Each of a loader's two rack drives has a gearbox that must slide a little, to set the pinion's mesh. This piece carries it. Datum: the pinion's axis, and the face of the 16 mm carriage plate on which it slides.

- The gearbox, 60 mm square, stands in a notch 66 mm high and open to one side. Its face is flush with the datum face, with a 50 mm spigot 3 mm high and four M5 threads on a 70 mm circle, at 45 degrees.
- The carriage plate has four 4 mm slots for M6 screws, at ±20 across and ±42 up.
- The rack passes 13 mm from the datum face. On one of the drives two guide rails also pass over the piece, 12.5 mm from that face.
- Pinion load: 1,070 N sideways, 18 N m.
- A guard needs two M4 threads in one upright edge, at ±14; a hood needs two in the face, 10.5 toward that edge, at ±35.
- 400 a year.

The plate has to bridge the notch and hold the gearbox square to the rack. I mill it from 6061, 66 x 100 x 10 mm. The 100 mm length puts the M6 screws 9 mm beyond the notch on each side.

Ten millimetres leave 3 mm to the passing rack and 2.5 mm to the rails, so no screw head may stand out. The four M5 heads sit in counterbores 5.5 mm deep.

The 50 mm bore for the spigot is made in the clamping that faces the gearbox's seat. Pinion and plate are then square to each other without adjustment.

The M6 screws come from the carriage plate's side into threads here, so the mesh can be set with the rack in place. Four of them, at about 9 kN each, hold some 4 kN by friction. The drive's force and torque ask about 1.5 kN.

All guard and hood threads are in every plate, so that one piece fits both drives.

The part in CadQuery (millimetres):

```python
"""Gearbox plate."""

import cadquery as cq

PITCH = {4: 0.7}
CLEARANCE = {5: 5.5}
COUNTERBORE = {5: 9.5}
LEAD_IN = 0.5  # chamfer of a seat or a shaft's end
SERVO_PILOT = 50
SERVO_CIRCLE = 70
MOUNT, MOUNT_SCREWS = (66, 100, 10), (20, 42)  # gearbox plate
PINION_HOOD_X = 10.5

top = cq.Workplane("XY", origin=(0, 0, MOUNT[2]))
edge = cq.Workplane("YZ", origin=(MOUNT[0] / 2, 0, MOUNT[2] / 2))

# A rectangular plate with round corners, from z upward.
plate = cq.Workplane("XY").box(*MOUNT, centered=(True, True, False)).edges("|Z").fillet(4)

# gearbox screws
plate = (
    plate.copyWorkplane(top)
    .polarArray(SERVO_CIRCLE / 2, 45, 360, 4)
    .cboreHole(CLEARANCE[5], COUNTERBORE[5], 5.5)
)

# mesh screws
plate = (
    plate.copyWorkplane(top)
    .rarray(2 * MOUNT_SCREWS[0], 2 * MOUNT_SCREWS[1], 2, 2)
    .hole(6)
)

# gearbox pilot
plate = (
    plate.copyWorkplane(top)
    .hole(SERVO_PILOT)  # size 60 gearbox
    .faces("<Z")
    .edges(cq.selectors.RadiusNthSelector(-1))
    .chamfer(LEAD_IN)
)

# pinion hood screws
plate = (
    plate.copyWorkplane(top)
    .pushPoints([(PINION_HOOD_X, -35), (PINION_HOOD_X, 35)])
    .hole(4)
)

# guard screws: the thread, then the deeper drill before the tap
plate = (
    plate.copyWorkplane(edge)
    .pushPoints([(-14, 0), (14, 0)])
    .hole(4, 7)
    .copyWorkplane(edge)
    .pushPoints([(-14, 0), (14, 0)])
    .hole(4 - PITCH[4], 7 + 1.5 * PITCH[4] + 0.5)
)

result = plate
```
